- Sits inside a number dial and lets a lock's bolt pass at one digit in ten. Four per lock, 800,000 a year.
- Datum: end face, on the axis; z runs along the stack, y is up. The next clutch starts at z 7.
- Turns on a 14.8 mm spindle, which has a slot about 3.7 mm wide on top for the bolt.
- Dial: 20.8 mm bore, ten grooves of 1.5 mm radius centred 9.45 mm from the axis. It slides on from −z; with it off, the open digit must be visible.
- Bolt: a tooth 2.66 mm wide, z 3.5 to 6.7, top at y 8.7 and rounded 0.5 mm at both its z ends, moves 3 mm to −z. Wrong digits must block it and feel like the right one, under 150 N.
- Detent: a plunger below, tip radius 1.6 mm, 2.7 mm thick, centred at z 5.15, presses outward with about 5 N and can lift 0.4 mm.
- The dial may pass on a 3 kN side load.

Everything here can open along the axis, so the part is die cast in zinc to its final length, with no machining.

- **Land:** the first 3.3 mm runs on the spindle with a 15 mm bore. It has ten gates, each 4 mm wide. One goes through; nine end after 0.25 mm, so a wrong digit also lets the tooth in a little.
- **Strength:** at 150 N the tooth's flank presses on about 1.9 mm², or 80 MPa, where zinc yields at about 220. The side load gives a mean of about 155 MPa on the bore at worst, when the open gate is one digit from the spindle's slot and the load falls between them: about 7.1 mm of width then bears, over 2.75 mm of length.
- **Recess:** beyond the land, an 18.2 mm bore clears the waiting tooth's corners by 0.3 mm. Ten scallops in its wall, 0.4 mm deep, make the clicks.
- **Lugs:** ten lugs fill the dial's grooves. Nine are 5.2 mm long; the one at the open gate is 3.6 mm, which marks it.

CAD program (CadQuery, mm):

```python
"""Clutch. A tooth of the bolt waits in the recess, before a land with ten like gates: nine end blind, one goes through."""

from math import acos, atan2, cos, radians, sin, tan
import cadquery as cq

DIGITS = 10
PITCH = 7
DIAL_BORE, GROOVE_R, GROOVE_DEPTH = 20.8, 1.5, 0.55  # the dial has one groove for each digit
BORE = 15
LAND_W, RECESS_D, GATE_W, GATE_TOP, FALSE_GATE = 3.3, 18.2, 4, 9.05, 0.25
LUG_L, MARK_LUG_L = 5.2, 3.6  # the short lug marks the true gate
CLICK, SCALLOP_R, CREST_R = 0.4, 2, 3  # the plunger's track
PLAY = 0.3
LEAD_H = 0.4
DRAFT = 1
EDGE = 0.3
SLOPE = tan(radians(DRAFT))
STEP = 360 / DIGITS
GROOVE_AT = DIAL_BORE / 2 + GROOVE_DEPTH - GROOVE_R

radius, recess = (DIAL_BORE - PLAY) / 2, RECESS_D / 2
scallop_at, crest_at = recess + CLICK - SCALLOP_R, recess + CREST_R


def polar(r, angle):
    return cq.Vector(r * cos(angle), r * sin(angle), 0)


def wall(height):
    """The recess's outline at a height above the land: scallops, joined to the round wall by crests."""
    grow = height * SLOPE
    land_r, scallop_r, crest_r = recess + grow, SCALLOP_R + grow, CREST_R - grow
    step = radians(STEP)
    # directions of a crest's centre, from the axis and from the scallop's centre
    b = acos((crest_at**2 + scallop_at**2 - (SCALLOP_R + CREST_R) ** 2) / (2 * crest_at * scallop_at))
    t = atan2(crest_at * sin(b), crest_at * cos(b) - scallop_at)
    first = radians(90)
    start = polar(scallop_at, first) + polar(scallop_r, first - t)
    outline = cq.Workplane("XY", origin=(0, 0, LAND_W + height)).moveTo(start.x, start.y)
    for i in range(DIGITS):
        a = first + i * step
        end = a + step
        outline = (
            outline
            .threePointArc(polar(scallop_at + scallop_r, a), polar(scallop_at, a) + polar(scallop_r, a + t))
            .threePointArc(polar(crest_at, a + b) - polar(crest_r, a + (t + b) / 2), polar(land_r, a + b))
            .threePointArc(polar(land_r, a + step / 2), polar(land_r, end - b))
            .threePointArc(
                polar(crest_at, end - b) - polar(crest_r, end - (t + b) / 2),
                polar(scallop_at, end) + polar(scallop_r, end - t),
            )
        )
    return outline.close().val()


# the recess's wall is the plunger's track
track = cq.Workplane(obj=cq.Solid.makeLoft([wall(0), wall(PITCH)], True))

gate = (
    cq.Workplane("XY")
    .circle(GATE_TOP)
    .extrude(LAND_W)
    .intersect(
        cq.Workplane("XY", origin=(0, GATE_W, 0)).box(GATE_W, recess, LAND_W, centered=(True, False, False))
    )
)

clutch = (
    cq.Workplane("XZ")
    .polyline([
        (BORE / 2, PITCH), (BORE / 2, EDGE), (BORE / 2 + EDGE, 0), (radius - LUG_L * SLOPE, 0), (radius, LUG_L),
        (radius - (PITCH - LUG_L) * SLOPE, PITCH),
    ])
    .close()
    .revolve(360, (0, 0, 0), (0, 1, 0))
)
for count, start, length in (1, 90, MARK_LUG_L), (DIGITS - 1, 90 + STEP, LUG_L):  # a lug for each groove of the dial
    lugs = (
        cq.Workplane("XY", origin=(0, 0, LUG_L))
        .polarArray(GROOVE_AT, start, STEP, count, fill=False)
        .circle(GROOVE_R - PLAY / 2)
        .extrude(-length, taper=DRAFT)
        .faces("<Z")
        .edges()
        .chamfer(LEAD_H)
    )
    clutch = clutch.union(lugs)

clutch = clutch.cut(track).cut(gate)
false_gate = gate.translate((0, 0, LAND_W - FALSE_GATE))
for i in range(1, DIGITS):
    clutch = clutch.cut(false_gate.rotate((0, 0, 0), (0, 0, 1), i * STEP))

clutch = (
    clutch.edges("|Z")
    .sort(lambda e: (e.Center() - cq.Vector(0, BORE / 2, LAND_W / 2)).Length)[:2]
    .fillet(EDGE)  # its lips ride over the spindle's slot
)

result = clutch
```
